For 60,000 pruning shears a year we need the handle that the palm pushes, with up to 300 N centred 110 mm from the pivot, and along which the hand must not creep toward the jaws. Taking the pivot axis as origin, x toward the handle's end and z across the tool, it surrounds a steel core up to 7 mm thick that ends near x = 148; at the front the core widens into a lever neck lying between z = -4 and 5, with a 5 mm cross hole at (35.8, 15.2). The fingers' handle rises to y = -9.4 when shut and at least 10 mm must stay free above it, nothing may reach beyond x = 175, and the colour has to stand out in long grass.

A sleeve pushed on later could twist or creep, so the handle is orange PVC moulded over the finished lever. Plastic runs through the 5 mm cross hole and joins the two sides, which pins the grip in place.

A hump near x = 45 rises almost 12 mm above the palm's part and stops the hand going forward. Behind it the grip is 15 mm thick and gently curved, with a domed end at about x = 150. Its underside stays at y = 4.4 or above where the other handle is closest, so 13.8 mm is free.

The halves part on the widest line, with 1.5° of draft and a 1 mm rounded rim at the mouth. A tapered mould pin steadies the core near its end and leaves a hole in the back, 3.7 mm across at the surface and 2.8 mm at the steel. The front carries a round mark 10.5 mm across; over the neck only 1.3 mm of plastic is left beneath it.

The model, in FreeCAD:

```python
"""Upper grip."""

import math

import FreeCAD as App
import Part
from FreeCAD import Vector

DRAFT = 7  # of the forgings
HOOK_T = 5
HOOK_RUNS = [
    [(-9, 9.2, -8.6, 6.7), (1.3, 12.5, 1.3, 10), (13.3, 16.3, 13.3, 13.9), (25.3, 19.2, 25.6, 17), (38, 22.2, 37.5, 20.2)],  # back
    [(38, 22.2, 37.5, 20.2), (44, 8.5, 42.8, 10.6)],  # end, inside the grip
    [(44, 8.5, 42.8, 10.6), (35, 7.7, 35, 10), (28.5, 8.3, 28, 10.8), (23.5, 7.3, 22.3, 9.4), (18.5, 2.8, 16.6, 4), (15.7, -3.2, 13.4, -2.4),
     (12.8, -10.2, 10.6, -9.4)],  # arch
]
KEY_D, KEY_AT = 5, (35.8, 15.2)  # the grip keys through this hole
BLADE_T = 4
UPPER_ROWS = [
    (26.7, 21.3, 37.2, 6.2, 6.8, 0.9), (29.3, 23.1, 38.9, 5.7, 6.9, 0.9), (33.5, 25.7, 41.5, 5.2, 7, 0.9), (38.5, 28.2, 44, 4.8, 7, 0.9),
    (42.5, 29.9, 46, 4.6, 7, 0.9), (45, 30.4, 47.5, 4.5, 7, 0.9), (47.5, 29.3, 49, 4.4, 7, 0.8), (50.5, 26.6, 51.5, 4.4, 7, 0.7),
    (54.5, 23.4, 55, 4.4, 7.1, 0.6), (59.5, 20.7, 59.5, 4.4, 7.2, 0.4), (66, 19.3, 66, 4.6, 7.4, 0.3), (74, 18.7, 74, 5.1, 7.5, 0.3),
    (83, 18.7, 83, 5.7, 7.5, 0.3), (93, 18.5, 93, 6.3, 7.5, 0.3), (103.5, 17.9, 103, 6.3, 7.5, 0.3), (114, 16.6, 112.5, 5.6, 7.4, 0.3),
    (124, 14.5, 122, 4.2, 7.2, 0.3), (133.5, 11.5, 131, 2.2, 6.8, 0.3), (141, 8.9, 139, 0.3, 6.4, 0.3), (145.5, 7.2, 144, 0, 5.6, 0.2),
]
UPPER_NECK = (30.5, 17.5, 37.5, 10.3, 3, 0.6)
GRIP_DOME, GRIP_RIM, GRIP_DRAFT, SECTIONS = 5.8, 1, 1.5, 60
GRIP_WALL, CORE_T = 2.5, 7
PIN_D = 2.5
PIN_SEAT = 1.2
UPPER_PIN = (123, 9.4)
MARK_D, MARK_AT, MARK_Z = 10.5, (38.9, 20), 6.3


def polar(r, angle):
    return r * math.cos(math.radians(angle)), r * math.sin(math.radians(angle))


def bezier(poles):
    curve = Part.BezierCurve()
    curve.setPoles(poles)
    return curve.toShape()


def spline(points, parameters):
    curve = Part.BSplineCurve()
    curve.interpolate(Points=points, Parameters=parameters)
    return curve


def loft(sections, ruled=False):
    return Part.makeLoft(sections, True, ruled, False, 8)


def handle_section(row, draft):
    """A rounded section between two points of the outline, widest at the parting."""
    x0, y0, x1, y1, half, square = row
    a, b = Vector(x0, y0, 0), Vector(x1, y1, 0)
    flank, crown = (0.65 + 0.85 * square) * half, (1.275 - 0.425 * square) * half
    lean = (b - a).normalize() * (flank * math.tan(math.radians(draft)))
    inward = lean + (b - a) * ((1 - square) / 4)
    return Part.Wire([
        bezier([a, a + lean + up * flank, a + inward + up * crown, b - inward + up * crown, b - lean + up * flank, b])
        for up in (Vector(0, 0, 1), Vector(0, 0, -1))
    ])


def handle(rows, draft, dome):
    """A smooth body along two rails through the rows, closed by a dome after the last one."""
    before, last = [Vector((r[0] + r[2]) / 2, (r[1] + r[3]) / 2, 0) for r in rows[-2:]]
    ahead, side, end = (last - before).normalize() * dome, Vector(*rows[-1][:2], 0) - last, []
    for along, size in (polar(1, angle) for angle in (62, 42, 24, 8)):
        a, b = last + ahead * along + side * size, last + ahead * along - side * size
        end.append((a.x, a.y, b.x, b.y, rows[-1][4] * size, rows[-1][5]))
    upper = [Vector(r[0], r[1], r[4]) for r in rows + end]
    lower = [Vector(r[2], r[3], r[5]) for r in rows + end]
    run = [0.0]
    for k in range(1, len(upper)):
        run.append(run[-1] + ((upper[k] - upper[k - 1]).Length + (lower[k] - lower[k - 1]).Length) / 2)
    rails = [spline(points, run) for points in (upper, lower)]
    sections = []
    for k in range(SECTIONS + 1):
        a, b = [rail.value(run[-1] * k / SECTIONS) for rail in rails]
        sections.append(handle_section((a.x, a.y, b.x, b.y, a.z, b.z), draft))
    return loft(sections)


def mould_pin(at):
    """The pin that stands in a grip's mould and seats in the back of its core."""
    return Part.makeCone(PIN_D / 2, PIN_D / 2 + CORE_T * math.tan(math.radians(DRAFT)), CORE_T,
                         Vector(*at, PIN_SEAT - CORE_T / 2), Vector(0, 0, -1))


def core(neck, rows):
    """The steel inside a grip: it grows out of the lever's neck and follows the grip at one wall's depth, square to its outline."""
    inner = []
    for before, row, after in zip(rows[:1] + rows, rows, rows[1:] + rows[-1:]):
        x0, y0, x1, y1, half, square = row
        across = Vector(x1 - x0, y1 - y0, 0).normalize()
        a, b = [
            across * (GRIP_WALL / across.cross(Vector(after[k] - before[k], after[k + 1] - before[k + 1], 0).normalize()).Length)
            for k in (0, 2)
        ]
        inner.append((x0 + a.x, y0 + a.y, x1 - b.x, y1 - b.y, min(half - GRIP_WALL, CORE_T / 2), square))
    return handle([neck, *inner], DRAFT, GRIP_DOME - GRIP_WALL)


def hook_outline(z):
    """The hook lever's flanks slope in from the shear plane both ways."""
    f = z / HOOK_T if z >= 0 else -0.5 * z / HOOK_T
    runs = [[Vector(x + f * (u - x), y + f * (v - y), z) for x, y, u, v in run] for run in HOOK_RUNS]
    edges = [spline(run, [float(k) for k in range(len(run))]).toShape() for run in runs]
    return Part.Wire([*edges, Part.makeLine(runs[-1][-1], runs[0][0])])


def make_hook_lever():
    """The end of the hook lever that the grip is moulded around."""
    key = Part.makeCylinder(KEY_D / 2, 2 * HOOK_T, Vector(*KEY_AT, -HOOK_T))
    blade = loft([hook_outline(z) for z in (-BLADE_T, 0, HOOK_T)], ruled=True)
    return blade.fuse(core(UPPER_NECK, UPPER_ROWS[2:])).cut(key)


def grip_body(rows, pin):
    """A grip before its core is taken out: the handle, with a rounded rim at its mouth."""
    x0, y0, x1, y1, half, square = rows[0]
    across, rim = Vector(x1 - x0, y1 - y0, 0).normalize(), []
    for cos, sin in (polar(1, angle) for angle in (0, 25, 50, 75)):
        ahead, inset = Vector(across.y, -across.x, 0) * (GRIP_RIM * sin), GRIP_RIM * (1 - cos)
        a, b = Vector(x0, y0, 0) + ahead + across * inset, Vector(x1, y1, 0) + ahead - across * inset
        rim.append(handle_section((a.x, a.y, b.x, b.y, half - inset, square), GRIP_DRAFT))
    return handle(rows, GRIP_DRAFT, GRIP_DOME).fuse(loft(rim)).cut(mould_pin(pin))


mark = Part.makeCone(MARK_D / 2, MARK_D / 2 + 0.5, 2, Vector(*MARK_AT, MARK_Z), Vector(0, 0, 1))

result = grip_body(UPPER_ROWS, UPPER_PIN).cut(mark).cut(make_hook_lever())
Part.show(result)
```
